A hot plate stands on studs and grows as it heats, so each stud needs a ledge on which it can slide. The ledge stands out from the upright side of a 50.8 mm square steel tube, and the stud's axis is 49.6 mm from that side when cold. A 20 mm sleeve round the stud passes down through the ledge. Above, a mica washer 50 mm across bears on it; below is a steel washer 44 mm across, with 9.9 mm between the two. The stud moves up to 6 mm toward or away from the tube and 2 mm sideways, and errors in the frame come on top. An even share of the load is 440 N, but the ledge must take three times that if neighbours go slack. We need 18 per table, 360 a year.

At 360 a year a flat plate, laser-cut and welded by one edge, is the simplest ledge. I use S235, 7.94 mm thick, which leaves 2 mm between the washers, so a painted lug welded slightly askew still slides.

It is 60 mm wide and 85 mm long. With the stud 6 mm outward, the washer's edge reaches 80.6 mm, still on the plate. Bending at the tube is then 1,320 N x 55.6 mm over 60 x 7.94²/6 = 630 mm³, or 116 MPa, half the yield.

The slot is 45 x 30 mm, centred on the cold stud. Round a 20 mm sleeve it leaves 12.5 mm each way lengthwise and 5 mm sideways, enough for growth and welding error. When centred, the washer has a 10 mm strip of support on both sides. The outer corners are rounded to 10 mm.

CAD program (CadQuery, mm):

```python
"""Slide lug."""

import cadquery as cq

LUG_T = 7.94
TUBE = 50.8
STUD_OFFSET = 75
LUG = (85, 60)
LUG_R = 10
SLIDE_SLOT = (45, 30)


def support_lug(length, width, turn=0):
    return (
        cq.Workplane("XY")
        .box(*LUG, LUG_T, centered=(False, True, False))
        .edges("|Z and >X")
        .fillet(LUG_R)
        .faces(">Z")
        .workplane(origin=(STUD_OFFSET - TUBE / 2, 0, 0))
        .slot2D(length, width, turn)
        .cutThruAll()
    )


result = support_lug(*SLIDE_SLOT)
```
